Wheel body for a small indoor robot, 3,000 a year. Clubs fit and remove it by hand. Distances run outward from the gearbox's face, along the axle.

- Shaft: acetal, 5.4 mm with two flats 3.7 mm apart, from 0.6 to 8.9 mm, slightly tapered.
- Bracket: up to 1.5 mm out, from 11 mm off the axis. Its screw heads: up to 3.2 mm out, at 19 to 25 mm from the axis.
- Tyre: silicone, bore 48.5 mm at its edges and 48.9 mm in the middle, 23.6 mm wide, to be stretched about 2%. It must not creep off. It touches the floor 14.4 mm out.
- Widest point: no more than 39 mm out.
- Torque: 0.03 N·m running, 0.093 N·m when jammed.
- A 20 N push across the axle at the tread.

The hub has to grip a short shaft yet carry a wide tyre, so it is a deep drum with its spokes at the outer end. I mould it in ABS.

The rim is 49.6 mm at its edges and 50 mm at the crown, which stretches the tyre about 2% and centres it. It starts 4.4 mm out, clear of the screw heads, and is 23.6 mm wide.

Five channel-shaped spokes join rim and nave. The tread's contact lies 7 mm inboard of them, so each spoke has gussets that deepen toward the rim and run back along it.

The nave, 8.6 mm across, reaches back over the shaft's full flats and leaves 1.6 mm of wall round the shaft. Small crush ribs in the socket, 0.15 mm proud of the flats, take up play and still let a hand pull the wheel off.

The mould parts at the rim's crown, where the tyre hides the line and the gate.

CAD program (CadQuery, mm):

```python
"""Wheel hub. z runs outward along the axle from the rim's inner edge, which lies 4.4 mm out from the gearbox's face.

HUB_Y is that edge and DRIVE_Y the gearbox's middle, both from the robot's centre line; the shaft's own z starts at DRIVE_Y.
"""

import math
import cadquery as cq

DRAFT = 0.6
WHEEL_W = 25
HUB_W = 23.6
HUB_Y = 65
RIM_R, RIM_CROWN_R, RIM_BORE_R, RIM_WAIST_R = 24.8, 25, 22.8, 22.5
SPOKES, SPOKE_Z, SPOKE_TOP_Z, SPOKE_TIP_Z = 5, 17.2, 22.9, 20.8
WINDOW_APEX_R, WINDOW_ANGLE, WINDOW_ROUND, WINDOW_DRAFT = 9.2, 48, 4.5, 4
LEDGE_R, LEDGE_T = 20.3, 1.5
DISH_R, DISH_FLOOR_R, DISH_DEPTH, BUTTON_H = 8.7, 4, 3.8, 0.8
GUSSET_R, GUSSET_Z, GUSSET_HALF = 13, 9.5, (4.4, 2.2)
NAVE_D, NAVE_PRESS = 8.6, 0.02
NAVE_RIB, NAVE_RIB_R = 0.15, 0.4  # crush ribs on the flats of the socket
DIMPLE_R = 13
DRIVE_Y = 51.3
SHAFT_D = 5.4
SHAFT_FLATS = 3.7
SHAFT_HALF = 18.2
SHAFT_FLAT_Z = 9.9
OUTPUT_WHEEL = (35, -0.5, 5.3, 7.4)


def row(count, pitch):
    """Evenly spaced offsets about zero."""
    return [(k - (count - 1) / 2) * pitch for k in range(count)]


def polar(r, angle):
    return r * math.cos(angle), r * math.sin(angle)


def lean(height):
    return height * math.tan(math.radians(DRAFT))


def turned(points):
    """A half section (r, z) revolved about z."""
    return cq.Workplane("XZ").polyline(points).close().revolve(360, (0, 0, 0), (0, 1, 0))


def drafted(profile, depth, draft):
    """A solid that goes down from its profile and narrows, with sharp corners."""
    tip = profile.offset2D(-depth * math.tan(math.radians(draft)), "intersection")[0]
    return cq.Workplane(obj=cq.Solid.makeLoft([profile, tip.translate(cq.Vector(0, 0, -depth))], True))


def around(tool, start=0):
    """One copy of the tool for each spoke."""
    return cq.Workplane("XY").polarArray(0, start, 360, SPOKES).eachpoint(lambda loc: tool.val().moved(loc))


def shaft_r(z):
    """The output shaft is drafted toward both ends; it is 5.4 x 3.7 in the middle of its flats."""
    return SHAFT_D / 2 + lean((SHAFT_FLAT_Z + SHAFT_HALF) / 2 - (z if z > OUTPUT_WHEEL[2] else -z))


def shaft_end(less, root_flare, tip_chamfer):
    """The flatted end of the output shaft, or with a flared root the socket that takes it."""
    stations = ((SHAFT_FLAT_Z, root_flare), (SHAFT_FLAT_Z + 0.4, 0), (SHAFT_HALF - 0.3, 0), (SHAFT_HALF, -tip_chamfer))
    side = [(shaft_r(z) - less / 2 + more, z) for z, more in stations]
    flat = [(r - (SHAFT_D - SHAFT_FLATS) / 2, z) for r, z in side]
    flats = cq.Workplane("XZ").polyline(flat + [(-x, z) for x, z in flat[::-1]]).close().extrude(SHAFT_D, both=True)
    return turned([(0, SHAFT_FLAT_Z), *side, (0, SHAFT_HALF)]).intersect(flats)


def spoke_window():
    x, y = polar(WHEEL_W, math.radians(WINDOW_ANGLE))
    outline = cq.Wire.makePolygon(
        [cq.Vector(WINDOW_APEX_R, 0, 0), cq.Vector(WINDOW_APEX_R + x, -y, 0), cq.Vector(WINDOW_APEX_R + x, y, 0)],
        close=True,
    )
    apex = min(outline.Vertices(), key=lambda v: v.Center().x)
    outline = outline.fillet2D(WINDOW_ROUND, [apex])
    return drafted(outline, SPOKE_TOP_Z - SPOKE_Z, WINDOW_DRAFT).translate((0, 0, SPOKE_TOP_Z))


def spoke_channel():
    return (
        cq.Workplane("XY", origin=(0, 0, SPOKE_Z))
        .polyline([(DISH_R, -3.4), (LEDGE_R - 0.8, -1.3), (LEDGE_R - 0.8, 1.3), (DISH_R, 3.4)])
        .close()
        .extrude(SPOKE_TIP_Z - SPOKE_Z, taper=3)
    )


def spoke_gusset():
    """The walls of a spoke deepen toward the rim and run out along it."""
    tip_r, (root, tip) = RIM_BORE_R + 0.5, GUSSET_HALF
    root_r, end_r = GUSSET_R - 1, LEDGE_R - 0.8
    inner = 3.4 - (3.4 - 1.3) * (root_r - DISH_R) / (end_r - DISH_R)  # half the channel's width at root_r
    points = [(root_r, -root), (tip_r, -tip), (tip_r, tip), (root_r, root),
              (root_r, inner), (end_r, 1.3), (end_r, -1.3), (root_r, -inner)]
    outline = cq.Wire.makePolygon([cq.Vector(x, y, 0) for x, y in points], close=True)
    walls = drafted(outline, SPOKE_Z - GUSSET_Z, 2).translate((0, 0, SPOKE_Z))
    return walls.intersect(turned([(GUSSET_R, SPOKE_Z), (tip_r, GUSSET_Z), (tip_r, SPOKE_Z)]))


def rim_seat(less=0.0):
    """The rim's outside (r, z), which the tyre is stretched over."""
    return [(RIM_R - less, 0), (RIM_CROWN_R - less, HUB_W / 2), (RIM_R - less, HUB_W)]


def cone(r1, r2, height, x, z):
    return cq.Workplane(obj=cq.Solid.makeCone(r1, r2, height, cq.Vector(x, 0, z), cq.Vector(0, 0, 1)))


floor_z = SPOKE_TOP_Z - DISH_DEPTH
nave_z, socket_z = (DRIVE_Y + z - HUB_Y for z in (SHAFT_FLAT_Z, SHAFT_HALF))

# domed star with a dish in its middle, and a low button in the dish
reach, drop = RIM_BORE_R - DISH_R, SPOKE_TOP_Z - SPOKE_TIP_Z
dome_sag = math.hypot(reach, drop) / 2 * math.tan(math.atan2(drop, reach) / 2)  # level at the dish's edge
hub = (
    cq.Workplane("XZ")
    .moveTo(DISH_R, SPOKE_TOP_Z)
    .sagittaArc((DISH_FLOOR_R, floor_z), 0.7)
    .lineTo(DISH_FLOOR_R - 0.2, floor_z + BUTTON_H)
    .lineTo(0, floor_z + BUTTON_H)
    .lineTo(0, SPOKE_Z)
    .lineTo(RIM_BORE_R, SPOKE_Z)
    .lineTo(RIM_BORE_R, SPOKE_TIP_Z)
    .sagittaArc((DISH_R, SPOKE_TOP_Z), -dome_sag)
    .close()
    .revolve(360, (0, 0, 0), (0, 1, 0))
)
hub = hub.cut(around(spoke_window(), 180 / SPOKES))

# each spoke is a channel, open to the inside
hub = hub.cut(around(spoke_channel()))
hub = hub.cut(turned([(DISH_FLOOR_R + 1.6, SPOKE_Z), (DISH_R + 0.7, SPOKE_Z), (DISH_R + 0.5, SPOKE_TIP_Z + 0.3), (DISH_FLOOR_R + 1.7, floor_z - 1.2)]))
hub = hub.cut(cq.Workplane("XY", origin=(0, 0, SPOKE_TOP_Z + 0.4)).polarArray(DIMPLE_R, 0, 360, SPOKES).sphere(0.9))

# rim, with the ledge that the spokes stand on
rim_points = [(RIM_BORE_R, 0), *rim_seat(), (RIM_BORE_R + 0.9, HUB_W), (RIM_BORE_R + 0.7, HUB_W - 0.5), (RIM_BORE_R - 0.1, HUB_W - 0.5),
              (RIM_WAIST_R, SPOKE_Z + LEDGE_T), (LEDGE_R + 0.1, SPOKE_Z + LEDGE_T), (LEDGE_R, SPOKE_Z), (RIM_WAIST_R, SPOKE_Z)]
rim = (
    cq.Sketch()
    .polygon(rim_points + rim_points[:1])
    .vertices("<Y")
    .fillet(0.7)
    .reset()
    .vertices(cq.selectors.NearestToPointSelector((RIM_R, HUB_W, 0)))
    .fillet(0.5)
    .reset()
)
hub = hub.union(cq.Workplane("XZ").placeSketch(rim).revolve(360, (0, 0, 0), (0, 1, 0)))
hub = hub.union(around(spoke_gusset()))

# nave, pushed onto the 5.4 x 3.7 flats of the gear motor's shaft
hub = hub.union(cone(NAVE_D / 2, NAVE_D / 2 + lean(SPOKE_Z - nave_z), SPOKE_Z - nave_z, 0, nave_z))
hub = hub.cut(shaft_end(NAVE_PRESS, 0.4, 0).translate((0, 0, DRIVE_Y - HUB_Y)))
for x in row(2, SHAFT_FLATS + 2 * (NAVE_RIB_R - NAVE_RIB)):
    hub = hub.union(cone(NAVE_RIB_R, NAVE_RIB_R + 0.04, socket_z - nave_z - 1, x, nave_z + 1))
hub = hub.cut(cone(1.65, 1.5, floor_z + BUTTON_H - socket_z - 1.8, 0, socket_z))

result = hub
```
